Optics must clamp anywhere along an instrument's arm and come off by hand. The arm's face has a raised dovetail, 53 mm wide at the front and 7 mm deep, with 60 degree flanks; this piece holds on to it and carries one unit on its outer face by two M5 screws, 15 mm above and below the dovetail's middle. A separate 20 mm long gib lies between the upper flank and this piece, with an M4 thumb screw above it. The worst unit is a 7 kg detector, 103 mm in front of the dovetail's face and 32 mm farther out along the arm than this piece's middle, on an arm that tilts from 2.5 degrees below level to 60 degrees above. The yearly need is twelve, used indoors.

At 60 degrees the detector pulls along the arm with 7 × 9.81 × 0.87 = 60 N. A thumb screw turned with 0.5 N m presses with about 600 N; at a friction of 0.15 the two flanks then hold some 180 N.

The section is a C, 12 mm thick behind the unit. Its lower hook matches the dovetail's flank. The upper jaw overhangs the gib, and a small lip behind it keeps the gib's tongue in, so the gib also draws the carrier against the arm. The jaw gives the thumb screw 5 mm of thread.

All of this is one constant profile, 25 mm long, milled in 6061-T6 and anodised black. The M5 heads are sunk 5.5 mm into the face toward the arm, so the carrier seats flat; the unit is therefore screwed on before clamping. The pull also tips it with 60 × 103 = 6.2 N m: to be tested. On a level arm the full weight of 69 N rolls it about the dovetail with 69 × 103 = 7.1 N m and turns it on the dovetail's face with 69 × 32 = 2.2 N m: to be tested too.

The part in CadQuery (millimetres):

```python
"""Short carrier.

x runs along the arm, and z = 0 is the dovetail's middle. The dovetail's face is y = -20; the unit sits toward -y.
"""

import math
import cadquery as cq

ARM_FRONT = -20
ARM_LOW = -32
DOVE_HALF = 26.5
DOVE_DEEP = 7
DOVE_ANGLE = 60
DOVE_ROOT = DOVE_HALF - DOVE_DEEP / math.tan(math.radians(DOVE_ANGLE))
CARRIER_FACE, CARRIER_BACK, CARRIER_TOP, CARRIER_JAW = -32, -13.5, 38, 31
SHORT_CARRIER = 25
CARRIER_HOLES = 15
THUMB_Y = -17.5
GROOVE_BACK = -15
GROOVE_TOP = 33
CLEAR = {3: 3.4, 4: 4.5, 5: 5.5, 6: 6.6, 8: 9}
SINK = {3: 6.2, 4: 8, 5: 9.5, 6: 11, 8: 14.5}


def flank(y):
    """Half the dovetail's width at that depth."""
    return DOVE_HALF - (y - ARM_FRONT) * (DOVE_HALF - DOVE_ROOT) / DOVE_DEEP


CARRIER_T = ARM_FRONT - CARRIER_FACE
length = SHORT_CARRIER

saddle = (
    cq.Workplane("YZ", origin=(-length / 2, 0, 0))
    .polyline([
        (CARRIER_FACE, ARM_LOW), (CARRIER_BACK, ARM_LOW), (CARRIER_BACK, -flank(CARRIER_BACK)), (ARM_FRONT, -DOVE_HALF),
        (ARM_FRONT, GROOVE_TOP), (GROOVE_BACK, GROOVE_TOP), (GROOVE_BACK, CARRIER_JAW), (CARRIER_BACK, CARRIER_JAW),
        (CARRIER_BACK, CARRIER_TOP), (CARRIER_FACE + 8, CARRIER_TOP), (CARRIER_FACE + 8, CARRIER_JAW + 1), (CARRIER_FACE, CARRIER_JAW + 1),
    ])
    .close()
    .extrude(length)
    .copyWorkplane(cq.Workplane("YZ", origin=(length / 2, CARRIER_FACE + CARRIER_T / 2, 0)))
    .hole(3, 5)
    .copyWorkplane(cq.Workplane("XY", origin=(0, THUMB_Y, CARRIER_TOP)))
    .hole(4, CARRIER_TOP - GROOVE_TOP)
    .copyWorkplane(cq.Workplane("ZX", origin=(0, ARM_FRONT, 0)))
    .pushPoints([(-CARRIER_HOLES, 0), (CARRIER_HOLES, 0)])
    .cboreHole(CLEAR[5], SINK[5], 5.5, CARRIER_T)
)

result = saddle
```
